Three status lamps sit behind the moulded front of each plug-in unit in a rack shelf. Bring their light to the surface, one point for each lamp, without glue or screws. There are four such units in a shelf, so 16,000 a year.

Measure from the rear face of the front wall, z = 0, positive toward the viewer, in mm:
- The wall is about 2.1 thick and has three holes, 2.0 across, in a line 4.4 apart.
- The lamps stand in line with the holes on a flat surface at z −4.8. They are 1 high and must not be pressed hard.
- There is 1.8 free on each side of the line of lamps.

The part goes in from behind before the lamps close the space. Surroundings are dry, up to 45 °C.

Clear polycarbonate carries the light and stands the heat. A simple two-plate mould makes all three rods as one piece, so there is one part to place and not three.

A spine, 2.6 × 11.8 × 1.2 mm, lies against the rear of the wall and is too wide to follow the rods through. From it three 1.8 mm rods run 2.4 mm forward through the 2.0 mm holes and end about 0.3 mm proud, where they can be seen from the side. Three more run 2.1 mm back and end 0.5 mm short of the lamps.

Nothing fastens the guide; the lamps' mounting surface traps it. Two legs between the rods end 0.2 mm short of that surface. They take the load if someone pushes on the rods, because the rear rods stay further from the lamps than the legs from the surface. With only 0.2 mm at the lamps too, a push would go straight down a rod into its lamp: an outer rod, 2.2 mm beyond the nearest leg, would tip the guide and touch its lamp when that leg had moved only about 0.16 mm. With 0.5 mm, the legs and the wall stop even a tipped guide before an outer rod has moved 0.3 mm.

CAD program (CadQuery, mm):

```python
"""Light guide. Three rods on a spine, with two legs between them; z points to the front."""

import math

import cadquery as cq

PAD_Y = 0.2
LAMP_D = 1.8
LAMP_PITCH = 4.4
PANEL_Y = 5
LED_H = 1

spine, room = 1.2, PANEL_Y - PAD_Y
leg_h = room - spine - 0.2
draft = leg_h * math.tan(math.radians(1))

leg = (
    cq.Workplane("XY", origin=(0, 0, -spine))
    .rect(2, 1.2)
    .workplane(offset=-leg_h)
    .rect(2 - 2 * draft, 1.2 - 2 * draft)
    .loft(ruled=True)
)

guide = (
    cq.Workplane("XY")
    .rect(2.6, 2 * LAMP_PITCH + 3)
    .extrude(-spine)
    .union(
        cq.Workplane("XY")
        .rarray(1, LAMP_PITCH, 1, 3)
        .circle(LAMP_D / 2)
        .extrude(2.4)
    )
    .union(
        cq.Workplane("XY", origin=(0, 0, -spine))
        .rarray(1, LAMP_PITCH, 1, 3)
        .circle(LAMP_D / 2)
        .extrude(-(room - spine - LED_H - 0.5))  # the legs land before a rod meets its lamp
    )
    .union(leg.translate((0, -LAMP_PITCH / 2, 0)))
    .union(leg.translate((0, LAMP_PITCH / 2, 0)))
)

result = guide
```
